Two air pistons turn one pinion in our actuator; 10,000 are needed a year. Datum: the piston's axis and M, its point level with the pinion's centre at mid-stroke.

The bore is 25 mm. The pinion, module 1.5, 16 teeth, 20 degrees, shift +0.1, 18 mm wide, lies 20.2 mm from the axis. Travel is 37.7 mm, plus 1.05 at each end. At the front, 58 mm from M, the piston meets a stop screw. From 45 mm on there is room only for a 10 mm rod, which a lip seal grips.

Each end carries a lip seal, 18 inside and 3.3 high, and a split guide ring, 22 inside and 3 wide. A magnet, 18 x 5.5 x 4 mm, faces switches outside the bore, opposite the pinion. Beyond 46 mm behind M only a 17 mm round space is free, to 52 mm.

At 1 MPa the teeth carry 491 N and the front tip 982 N. The air may be damp.

Stainless 303 machines freely, resists damp air and is non-magnetic, so the switches can sense the magnet. The piston is turned, then milled, and its rack is cut last.

The skirt is 24.4 mm, so only guide rings and seals touch the bore. The rack has 13 gaps, with 56.5 mm between the centres of the first and the last. At full travel, trim included, more than 8 mm of it remains beyond the pinion's centre. Between the rack's roots and the magnet's slot 12.7 mm of solid metal is left.

A 10 mm nose reaches the stop. Its tip tapers to 8.4 mm, to enter the lip seal gently, and carries 982 N at 18 MPa.

The front seal sits in a closed groove 4 mm wide. The rear seat is open at its end, so that seal slides on over a 14 mm stub. The stub then takes a washer and a push-on ring to hold it, and ends 47.5 mm behind M.

CAD program (build123d, mm):

```python
"""Rack piston. Nose toward +z, rack toward -x."""

from math import pi, radians, tan
from build123d import *

SIDES = (1, -1)  # toward the nose, toward the tail
LEAD_IN = 0.3  # chamfers at the rear seal's seat
BORE_X = 20.2
MODULE, TEETH, PRESSURE_ANGLE, SHIFT, BACKLASH = 1.5, 16, 20, 0.1, 0.05
RACK_GAPS = 13
PITCH_R, TOOTH_PITCH = MODULE * TEETH / 2, pi * MODULE
RACK_LINE = BORE_X - PITCH_R - SHIFT * MODULE  # from the piston's axis
CENTRE_D, CENTRE_ANGLE = 3, 60
PISTON_D, PISTON_HEAD, PISTON_EDGE = 24.4, 44.5, 0.5
NOSE_D, NOSE_TIP, NOSE_TIP_D, NOSE_TAPER = 10, 58, 8.4, 1.6
RACK_FLAT_L = 63
WEAR_FROM, WEAR_GROOVE_W, WEAR_ROOT_D = 33, 3.2, 22
SEAL_FROM, SEAL_GROOVE_W, SEAL_ROOT_D = 38.5, 4, 18
SEAL_TO = SEAL_FROM + SEAL_GROOVE_W
STUB_D, STUB_END = 14, 47.5
MAGNET_SLOT_W, MAGNET_SEAT = 4.2, 6.5  # the magnet is bonded in with epoxy, 0.1 a side


def half_section(*points):
    """The outline (radius, z) of a round piece."""
    with BuildSketch(Plane.XZ) as outline:
        Polygon(*points, align=None)
    return outline.sketch


def centre_hole(end, way):
    """The outline points of a lathe centre in a shaft's end, from the axis outward."""
    return [(0, end + way * CENTRE_D / 2 / tan(radians(CENTRE_ANGLE / 2))), (CENTRE_D / 2, end)]


skirt, seat, stub, edge = PISTON_D / 2, SEAL_ROOT_D / 2, STUB_D / 2, PISTON_EDGE
wear_middle = WEAR_FROM + WEAR_GROOVE_W / 2
crest, root = RACK_LINE + MODULE, RACK_LINE - 1.25 * MODULE
wide, narrow = (TOOTH_PITCH / 4 + BACKLASH / 2 + (x - RACK_LINE) * tan(radians(PRESSURE_ANGLE)) for x in (crest, root))
with BuildPart() as piston:
    revolve(half_section(
        *centre_hole(-STUB_END, 1), (stub - edge, -STUB_END), (stub, edge - STUB_END), (stub, -SEAL_TO),
        (seat - LEAD_IN, -SEAL_TO), (seat, LEAD_IN - SEAL_TO), (seat, -SEAL_FROM), (skirt - LEAD_IN, -SEAL_FROM), (skirt, LEAD_IN - SEAL_FROM),
        (skirt, PISTON_HEAD - edge), (skirt - edge, PISTON_HEAD), (NOSE_D / 2, PISTON_HEAD),
        (NOSE_D / 2, NOSE_TIP - NOSE_TAPER), (NOSE_TIP_D / 2, NOSE_TIP), (0, NOSE_TIP)), Axis.Z)
    with BuildSketch(Plane.XZ):  # grooves for the wear rings and the nose end's seal
        with Locations([(WEAR_ROOT_D / 2, way * wear_middle) for way in SIDES]):
            Rectangle(skirt, WEAR_GROOVE_W, align=(Align.MIN, Align.CENTER))
        with Locations((seat, SEAL_FROM)):
            Rectangle(skirt, SEAL_GROOVE_W, align=Align.MIN)
    revolve(axis=Axis.Z, mode=Mode.SUBTRACT)
    with BuildSketch(Plane.XZ):  # the rack's flat and gaps, and the magnet's slot in the back
        with Locations((-crest, 0)):
            Rectangle(skirt, RACK_FLAT_L, align=(Align.MAX, Align.CENTER))
        with GridLocations(0, TOOTH_PITCH, 1, RACK_GAPS):
            Polygon((-crest, -wide), (-root, -narrow), (-root, narrow), (-crest, wide), align=None)
        with Locations((MAGNET_SEAT, 0)):
            Rectangle(skirt, MAGNET_SLOT_W, align=(Align.MIN, Align.CENTER))
    extrude(amount=skirt, both=True, mode=Mode.SUBTRACT)

result = piston.part
```
